The user sets a water regulator's pressure with this screw, from above, with an ordinary hand key. Datum: the body's top face, Z 0.

- The body has an M14 × 2 thread from Z 0 down to −7.2. Below a relief, a 45° shoulder narrows from 14.2 mm at Z −9.2 to 12 mm at −10.3.
- The screw's lower end presses on a spring, 11.6 mm outside and 2.1 mm wire. It first touches at Z −6.1, and the shoulder must stop it at Z −10.6, where the spring pushes with up to 330 N.
- A 3.5 mm lock nut on the same thread is tightened onto the body with 5 N m at any setting.

At first touch the top may stand no higher than Z 15. It may be knocked sideways there with 200 N. The surroundings are wet. 20,000 a year.

Free-cutting brass C360 resists the wet and turns and threads quickly from bar.

The length is 17 mm, set by both ends of travel. On the stop the top still stands 2.9 mm above the nut. At first touch 4.8 mm of full thread remains in the body and the top is at Z 10.9, inside the room given.

Both ends have a 1.3 mm × 45° chamfer. The lower one is the stop face: it lands on the body's shoulder with the end at Z −10.6. It also cuts just below the thread's root and leaves an 11.4 mm flat for the spring.

The key fits a 6 mm hexagon socket, 6 mm deep, broached over a 7.5 mm deep pilot hole so that chips have room below. The socket is blind, which leaves a solid end over the spring. A 200 N knock at the top bends the screw at the body's face with less than 20 MPa.

CAD program (CadQuery, mm):

```python
"""Adjusting screw. Z 0 here is its lower end, not the body's top face; +Z is up."""

from math import cos, radians, tan
import cadquery as cq

DRILL_POINT = 140
SCREW_D = 14
SCREW_CHAMFER = 1.3
SCREW_L = 17  # 5 to 7 of thread in the body, at 15 MPa of shear with the nut at 5 N m
SOCKET_AF, SOCKET_MOUTH = 6.05, 7.2
SOCKET_DEPTH, PILOT_D, PILOT_DEPTH = 6, 6.1, 7.5  # with chip room under the broach


def rise(d0, d1, angle):
    """Length of a cone of that included angle between two diameters."""
    return (d1 - d0) / 2 / tan(radians(angle / 2))


screw = cq.Workplane("XY").circle(SCREW_D / 2).extrude(SCREW_L)
screw = screw.edges("%CIRCLE").chamfer(SCREW_CHAMFER)

# pilot hole and countersink
floor = SCREW_L - PILOT_DEPTH
pilot = (
    cq.Workplane("XZ")
    .polyline([
        (0, floor - rise(0, PILOT_D, DRILL_POINT)),
        (PILOT_D / 2, floor),
        (PILOT_D / 2, SCREW_L - rise(PILOT_D, SOCKET_MOUTH, 90)),
        (SOCKET_MOUTH / 2, SCREW_L),
        (0, SCREW_L),
    ])
    .close()
    .revolve(360, (0, 0, 0), (0, 1, 0))
)
socket = (
    cq.Workplane("XY", origin=(0, 0, SCREW_L))
    .polygon(6, SOCKET_AF / cos(radians(30)))
    .extrude(-SOCKET_DEPTH)
)

result = screw.cut(pilot).cut(socket)
```
